A micro servo needs its first reduction gear, a compound one that turns freely on a fixed 1.2 mm hardened pin. Heights are from its underside. The motor's pinion has 10 teeth of module 0.15 with a shift of +0.5; it stands 4.35 away, its teeth reaching to height 0.55, and must be geared down 4.8 to 1.

The gear then drives a 35-tooth wheel of module 0.2, shift -0.54, at 4.6 from the pin and at height 0.65 to 1.3. A thrust shim lies below, and the next one above starts at 1.35. A fixed tower comes within 4.01 of the pin's axis up to height 0.7, and within 3.8 above that. Stall torque is 11 mN m and speed about 7,300 rpm, in grease. Our finest hob is module 0.3. We make 4,000 servos a year, with one gear in each.

Both sets of teeth are finer than the hobs, so wheel and pinion are metal injection moulded together in 16MnCr5, then case-hardened and plated. The gate sits on the axis, where the bore removes its mark.

The wheel has 48 teeth with a shift of -0.5, which keeps the 4.35 centres. It is 7.33 across and clears the tower by 0.35 at its own height. At 11 mN m its teeth carry 3 N, so 0.5 of width is enough. They are thinned by 0.05 for the scatter of moulding.

The pinion has 11 teeth with a shift of +0.54, since so few standard teeth would be undercut. Its root circle is 1.92, which leaves a rim of 0.35 round the bore. The bore is 1.21, for 0.01 of play, and is chamfered at both ends. Overall height is 1.3, which leaves 0.05 of end play.

The model, in FreeCAD:

```python
"""First gear."""

import math
import FreeCAD as App
import Part
from FreeCAD import Vector

FINE_LEAD_IN = 0.1
PRESSURE_ANGLE = 20
ADDENDUM, DEDENDUM, ROOT_FILLET = 0.92, 1.25, 0.38  # in modules
MOTOR_BACKLASH = 0.05
FIRST_WHEEL = (0.15, 48, -0.5, MOTOR_BACKLASH)
FINE_PINION = (0.2, 11, 0.54)
MID_PIN_D = 1.2
PIN_PLAY = 0.01
FIRST_W = 0.5
FIRST_H = 1.3


def polar(radius, degrees):
    return Vector(radius * math.cos(math.radians(degrees)), radius * math.sin(math.radians(degrees)), 0)


def tip_radius(module, count, shift):
    return module * (count / 2 + ADDENDUM + shift)


def teeth(module, count, shift, backlash=0, turn=0):
    """Outline of an involute spur gear with a tooth on +x, turned by so many pitches."""
    angle = math.radians(PRESSURE_ANGLE)
    pitch_r = module * count / 2
    base_r, tip_r, root_r = pitch_r * math.cos(angle), tip_radius(module, count, shift), pitch_r - module * (DEDENDUM - shift)
    form_r = max(base_r, root_r + ROOT_FILLET * module)
    thickness = module * (math.pi / 2 + 2 * shift * math.tan(angle)) - backlash

    def half(radius):
        here = math.acos(min(1, base_r / radius))
        return math.degrees(thickness / (2 * pitch_r) + math.tan(angle) - angle - math.tan(here) + here)

    flank = [form_r + (tip_r - form_r) * (k / 4) ** 1.5 for k in range(5)]
    step, foot = 360 / count, half(root_r)
    toe = foot + math.degrees(ROOT_FILLET * module / root_r)
    edges = []
    for k in range(count):
        at = (k + turn) * step
        for side in (-1, 1):
            fillet = Part.BezierCurve()
            fillet.setPoles([polar(root_r, at + side * toe), polar(root_r, at + side * foot), polar(form_r, at + side * half(form_r))])
            involute = Part.BSplineCurve()
            involute.interpolate([polar(r, at + side * half(r)) for r in flank])
            edges += [fillet.toShape(), involute.toShape()]
        edges.append(Part.Arc(polar(tip_r, at - half(tip_r)), polar(tip_r, at), polar(tip_r, at + half(tip_r))).toShape())
        edges.append(Part.Arc(polar(root_r, at + toe), polar(root_r, at + step / 2), polar(root_r, at + step - toe)).toShape())
    return Part.Face(Part.Wire(Part.sortEdges(edges)[0]))


def gear_bore(pin, length):
    """A gear's running bore on its pin, with a lead-in at both ends."""
    radius = (pin + PIN_PLAY) / 2
    mouth = radius + FINE_LEAD_IN
    points = [(0, 0), (mouth, 0), (radius, FINE_LEAD_IN), (radius, length - FINE_LEAD_IN), (mouth, length), (0, length), (0, 0)]
    profile = Part.Face(Part.makePolygon([Vector(x, 0, z) for x, z in points]))
    return profile.revolve(Vector(0, 0, 0), Vector(0, 0, 1), 360)


bored = True

wheel, pinion, bore = teeth(*FIRST_WHEEL, turn=0.5), teeth(*FINE_PINION), gear_bore(MID_PIN_D, FIRST_H)
gear = wheel.extrude(Vector(0, 0, FIRST_W))
# the pinion stands on the wheel
gear = gear.fuse(pinion.translated(Vector(0, 0, FIRST_W)).extrude(Vector(0, 0, FIRST_H - FIRST_W)))
if bored:
    gear = gear.cut(bore)

result = gear
Part.show(result)
```
